This part is the pivot of a ceiling fan: it sits on the top of the hanging rod and rests in a bracket, so that the rod hangs plumb under a sloping ceiling. Datum is the pivot's centre, on the rod's axis.

The bracket's seat is a 60° cone with a 41 mm mouth, 10.5 below the centre, open over 23 mm on one side. A tab 10 wide, level with the centre, points in from 180° to 17.5 mm from the axis and takes 1 N m. The rod is 21.3 outside. An 8 x 35 steel pin crosses it along 90°, 6 below the centre, and is already in place when this part slides up from below. An M3 x 8 screw at 0°, 3.5 above, must reach a 4 mm hole in the rod. At 90°, at the same height, a riveted earth lug stands 4 mm off the rod; it is 8 wide and reaches 11 from its rivet towards 0°.

Load is 290 N, lean 24° any way. 20,000 a year.

The seat asks for a sphere. One of 23 mm radius touches the cone at 19.9 mm radius, halfway down its face. Glass-filled nylon (PA6-GF30), injection-moulded, gives the sphere, the grooves and the pin's bed in one shot. A solid ball would sink as it cooled, so it is cored from above to walls of about 2.6 mm. Only the block that the screw threads into is thicker, about 6, and may sink a little.

The pin lies in a saddle that is open at the top, so the ball can slide up onto it. The load rests on the wall round the bore, about 2.8 thick on each side: 290 / (2 x 2.8 x 8) = 6.5 MPa.

A groove down the 180° side, about 0.9 wider than the tab, runs the full height, so it still holds the tab when the rod leans. A narrower groove at 0° sinks the screw's head below the sphere. The bore has draft and is 21.8 at its tightest, and a pocket beside the pin clears the earth lug.

The part in FreeCAD (millimetres):

```python
"""Hanger ball."""

from math import cos, radians, sin, tan

import FreeCAD as App
import Part
from FreeCAD import Vector

ROD_D = 21.3
BALL_R, BALL_TOP, BALL_FOOT, BALL_WALL = 23, 7.5, 19.4, 2.6
GROOVE_W, GROOVE_FLOOR, HEAD_GROOVE_W, HEAD_FLOOR = 10.8, 14, 6.4, 17
BALL_PIN_D = 8
BALL_PIN_L = 35
BALL_PIN_DROP = 6
BALL_SCREW_RISE = 3.5


def polar(r, angle):
    return r * cos(radians(angle)), r * sin(radians(angle))


def lean(height, draft):
    """How far a face with that draft moves over its height."""
    return height * tan(radians(draft))


BALL_BORE_R = ROD_D / 2 + 0.25
GROOVES = [(180, GROOVE_W, GROOVE_FLOOR), (0, HEAD_GROOVE_W, HEAD_FLOOR)]


def upright(x, z):
    """A point in the XZ plane."""
    return Vector(x, 0, z)


def drafted_block(centre, length, width, height, draft):
    """A block that narrows away from its centred base; a negative height runs down."""
    x, y, h = length / 2, width / 2, abs(height)
    inset = lean(h, draft)
    block = Part.makeWedge(-x, 0, -y, -y + inset, -x + inset, x, h, y, y - inset, x - inset)
    turn = App.Rotation(Vector(1, 0, 0), 90 if height > 0 else -90)
    block.Placement = App.Placement(centre, turn)
    return block


def ball_outside(r):
    """A half sphere that runs up into a drafted rim."""
    foot = upright(0, -r)
    equator = upright(*polar(r, -1))
    rim = upright(r + lean(BALL_TOP, 1), BALL_TOP)
    top = upright(0, BALL_TOP)
    profile = Part.Wire(
        [
            Part.Arc(foot, upright(*polar(r, -45)), equator).toShape(),
            Part.LineSegment(equator, rim).toShape(),
            Part.LineSegment(rim, top).toShape(),
            Part.LineSegment(top, foot).toShape(),
        ]
    )
    return Part.Face(profile).revolve(Vector(0, 0, 0), Vector(0, 0, 1), 360)


def ball_blank():
    """The ball's outside with two grooves: one for the bracket's tab, one for the screw's head."""
    above_foot = Part.makeCylinder(2 * BALL_R, 2 * BALL_R, Vector(0, 0, -BALL_FOOT))
    blank = ball_outside(BALL_R).common(above_foot)
    for angle, width, floor in GROOVES:
        groove = drafted_block(
            Vector(*polar(floor + 7.8, angle), -BALL_FOOT), 16, width + 0.5, BALL_FOOT + BALL_TOP, 0.6
        )
        blank = blank.cut(groove)
    return blank


def ball_moulding():
    pockets = ball_outside(BALL_R - BALL_WALL).cut(
        Part.makeCone(
            BALL_BORE_R + BALL_WALL + 0.5, BALL_BORE_R + BALL_WALL, BALL_R + BALL_TOP, Vector(0, 0, -BALL_R)
        )
    )
    for angle, width, floor in GROOVES:
        groove_wall = drafted_block(
            Vector(*polar(BALL_R - 2, angle), -BALL_R),
            2 * BALL_R - 8,
            width + 2 * BALL_WALL + 0.4,
            BALL_R + BALL_TOP,
            0.8,
        )
        pockets = pockets.cut(groove_wall)

    saddle = BALL_PIN_D / 2 + 0.05
    right = upright(*polar(saddle, -2))
    left = upright(*polar(saddle, 182))
    top_right = upright(saddle + 0.7, 20)
    top_left = upright(-saddle - 0.7, 20)
    slot_wire = Part.Wire(
        [
            Part.LineSegment(right, top_right).toShape(),
            Part.LineSegment(top_right, top_left).toShape(),
            Part.LineSegment(top_left, left).toShape(),
            Part.Arc(left, upright(0, -saddle), right).toShape(),
        ]
    )
    slot_profile = Part.Face(slot_wire).extrude(Vector(0, 2 * BALL_R, 0))
    slot_profile.translate(Vector(0, -BALL_R, 0.05 - BALL_PIN_DROP))
    slot = drafted_block(
        Vector(0, 0, BALL_TOP),
        BALL_PIN_D + 0.7,
        BALL_PIN_L + 1.5,
        -(BALL_TOP + BALL_PIN_DROP + BALL_PIN_D),
        1,
    ).common(slot_profile)

    # room for the earth lug, which lies sideways
    lug_room = drafted_block(Vector(5.8, 12, BALL_TOP), 11.6, 8, BALL_SCREW_RISE - BALL_TOP - 4.4, 1)
    bore = Part.makeCone(BALL_BORE_R, BALL_BORE_R + 0.26, BALL_FOOT + BALL_TOP, Vector(0, 0, -BALL_FOOT))
    return ball_blank().cut(pockets).cut(slot).cut(lug_room).cut(bore)


screw_hole = Part.makeCylinder(3 / 2, BALL_R, Vector(0, 0, BALL_SCREW_RISE), Vector(1, 0, 0))

result = ball_moulding().cut(screw_hole).removeSplitter()
Part.show(result)
```
